We need the rail that joins front and rear leg along each side of a welding table, just under the table top. The steel legs are 30 mm square, and their facing sides are 720 mm apart.

Measure from the middle of the rail's top face. An 18 mm plywood board lies on it and is held by one 4.8 mm tapping screw, 280 toward the front. That screw has to go in from below, because the board's surface stays plain. Three M8 bolts come down through 17 mm holes in the board at 5, 65 and 345 toward the rear and hold a bridge. Nobody can get a spanner under them. The bridge and its equipment weigh 54 kg, shared between two rails.

The frame is painted and stands in a dry workshop. Quantity: 400 a year.

The bridge puts 265 N on each rail, at worst near the middle. That is 265 x 720 / 4 = 47.7 N m. A 30 x 30 x 1.5 tube in S235 sees about 40 MPa there, with the bolt hole taken off its top wall. The tube is as wide as the legs, so its sides lie flush with them for welding. It is sawn to 720 and drilled.

A 1.5 mm wall holds little more than one turn of an M8 thread. The three bolt positions are therefore 11 mm holes for blind rivet nuts, which are set from above and need no spanner below. Their flat heads, 16 across and 1.5 thick, stand in the board's 17 mm holes, so the board still lies on the rail.

For the board's screw, the top wall has a 5.3 mm hole. The bottom wall has an 11 mm hole in line with it, which lets the screw's head and the driver pass. The head then bears on the inside of the top wall, and the screw stays short.

The model, in FreeCAD:

```python
"""Top side rail. It lies along x, with the rear toward +x; the origin is the middle of the tube, 15 below the middle of its top face."""

import FreeCAD as App
import Part
from FreeCAD import Vector

UP = Vector(0, 0, 1)
DOWN = Vector(0, 0, -1)
TUBE = 30
TUBE_WALL = 1.5
TUBE_R = 2
LEG_Y = 375
SIDE_L = 2 * LEG_Y - TUBE
TOP_SCREW_Y, TOP_SCREW_HOLE, DRIVER_HOLE = 280, 5.3, 11  # the top is screwed on from inside the tubes
RIVET_NUT_D = 11
BEAM_Y = 20
POST_Y = (BEAM_Y + TUBE / 2, LEG_Y)
FOOT_BOLT = 30
BRIDGE_BOLT_Y = (POST_Y[0] - FOOT_BOLT, POST_Y[0] + FOOT_BOLT, POST_Y[1] - FOOT_BOLT)


def hole(d, depth, point, way):
    """A hole with its mouth at the point, open that way."""
    return Part.makeCylinder(d / 2, depth, point, way * -1)


def rounded_bar(length, width, r):
    """A square bar along x, centred on the origin, with its long edges rounded."""
    bar = Part.makeBox(length, width, width, Vector(-length / 2, -width / 2, -width / 2))
    return bar.makeFillet(r, [e for e in bar.Edges if e.BoundBox.XLength > length / 2])


def tube(length):
    outside = rounded_bar(length, TUBE, TUBE_R)
    inside = rounded_bar(length, TUBE - 2 * TUBE_WALL, TUBE_R - TUBE_WALL)
    return outside.cut(inside)


screws = [-TOP_SCREW_Y]
rivet_nuts = BRIDGE_BOLT_Y

piece = tube(SIDE_L)
for x in screws:
    mouth = Vector(x, 0, -TUBE / 2)
    piece = piece.cut(hole(DRIVER_HOLE, TUBE_WALL, mouth, DOWN))
    piece = piece.cut(hole(TOP_SCREW_HOLE, TUBE, mouth, DOWN))
for x in rivet_nuts:
    piece = piece.cut(hole(RIVET_NUT_D, TUBE_WALL, Vector(x, 0, TUBE / 2), UP))

result = piece.removeSplitter()
Part.show(result)
```
